We need 60 side walls a year for a small robot chair, two per chair. Each wall joins a floor panel to a seat panel and lets a gear motor through. Datum: lower front corner; y to the rear, v up.
- Floor and seat are 12 thick, 294 apart and 254 deep. A 6 mm rear wall closes the back.
- Floor and seat each have screw holes at y 50, 105 and 160 and 4 mm dowel holes at y 75 and 135. The rear wall has screw holes at v 63, 163 and 263 and a 4 mm dowel hole at v 213. All are in line with the middle of the side wall's thickness.
- The gearhead passes through at y 215. It is 48 across, centred at v 23, and narrows downward into a notch in the floor.
- The motor's mounting plate lies on the outer face, with screws at y 187 and 243, v 52.
- On the left wall only, a clip for a laptop lead is screwed to the inner face at y 20, v 178.
- Load: 30 N from the wheel, for a moment 100 N, 10 N on the seat, and 80 N upward when the chair is lifted by an armrest.
- Dry indoor use.

The loads are small; the joints decide the thickness. Screws and dowels enter the edges, and in 12 mm plywood a 4 mm dowel has 4 mm of wood on each side.

The motor window is a slot 50 mm wide, open at the bottom and round at the top, 48 mm high. It clears the gearhead by at least 1 mm. Behind it 14 mm of wall remains, enough to carry the rear edge down to the floor.

Top and bottom edges each have three 2 mm pilots, 26 mm deep, and two dowel holes, 15 mm deep. The rear edge has three shorter pilots and one dowel hole. All lie at mid-thickness, and the face holes go right through, so the same piece serves left and right as it stands. The clip's hole is simply unused on the right. The outline is routed and the edges are drilled in a jig.

The part in CadQuery (millimetres):

```python
"""Side wall, lying flat: x is the brief's y, y is its v, and z runs through the thickness.

Names in _Z, FLOOR_MID and the second figure of WALL_CLAMP are heights above the ground; the wall's lower edge is at DECK.
"""

import cadquery as cq

DEPTH = 254
PLY = 12
CLEARANCE, WALL_HEIGHT = 35, 294
DECK = CLEARANCE + PLY
WALL_SCREW_Y = (50, 105, 160)
REAR_SCREW_Z = (110, 210, 310)
PILOT = 2
LONG_PILOT = 26
SHORT_PILOT = 12
DOWEL_D = 4
EDGE_DEPTH = 15
WALL_DOWEL_Y = (75, 135)
REAR_DOWEL_Z = 260
FLOOR_MID = CLEARANCE + PLY / 2
TYRE_D = 100
AXLE_Y, AXLE_Z = 215, TYRE_D / 2
SHAFT_OFFSET = 20
GEARHEAD_D = 48
WINDOW = GEARHEAD_D + 2
PLATE_SCREWS = [(s * 28, v) for s in (-1, 1) for v in (FLOOR_MID - AXLE_Z, 49)]
CLAMP_SCREW = 8
WALL_CLAMP = (12, 225)
WALL_PILOTS = [(AXLE_Y + u, AXLE_Z + v - DECK) for u, v in PLATE_SCREWS if v > 0]
WALL_PILOTS += [(WALL_CLAMP[0] + CLAMP_SCREW, WALL_CLAMP[1] - DECK)]  # used in the left wall only
WINDOW_AT = (AXLE_Y, AXLE_Z + SHAFT_OFFSET - DECK)

# Each edge's workplane faces outwards, so that holes run into the wall
LOWER_EDGE = cq.Workplane("XZ", origin=(0, 0, PLY / 2))
UPPER_EDGE = cq.Workplane("ZX", origin=(0, WALL_HEIGHT, PLY / 2))
REAR_EDGE = cq.Workplane("YZ", origin=(DEPTH, 0, PLY / 2))

wall = (
    cq.Workplane("XY")
    .box(DEPTH, WALL_HEIGHT, PLY, centered=False)
    .moveTo(WINDOW_AT[0], 0)
    .slot2D(2 * WINDOW_AT[1] + WINDOW, WINDOW, 90)
    .cutBlind(PLY)
    .pushPoints(WALL_PILOTS)
    .circle(PILOT / 2)
    .cutBlind(PLY)
)

wall = (
    wall.copyWorkplane(LOWER_EDGE)
    .pushPoints([(y, 0) for y in WALL_SCREW_Y])
    .hole(PILOT, LONG_PILOT)
    .copyWorkplane(LOWER_EDGE)
    .pushPoints([(y, 0) for y in WALL_DOWEL_Y])
    .hole(DOWEL_D, EDGE_DEPTH)
)

wall = (
    wall.copyWorkplane(UPPER_EDGE)
    .pushPoints([(0, y) for y in WALL_SCREW_Y])
    .hole(PILOT, LONG_PILOT)
    .copyWorkplane(UPPER_EDGE)
    .pushPoints([(0, y) for y in WALL_DOWEL_Y])
    .hole(DOWEL_D, EDGE_DEPTH)
)

wall = (
    wall.copyWorkplane(REAR_EDGE)
    .pushPoints([(z - DECK, 0) for z in REAR_SCREW_Z])
    .hole(PILOT, SHORT_PILOT)
    .copyWorkplane(REAR_EDGE)
    .pushPoints([(REAR_DOWEL_Z - DECK, 0)])
    .hole(DOWEL_D, EDGE_DEPTH)
)

result = wall
```
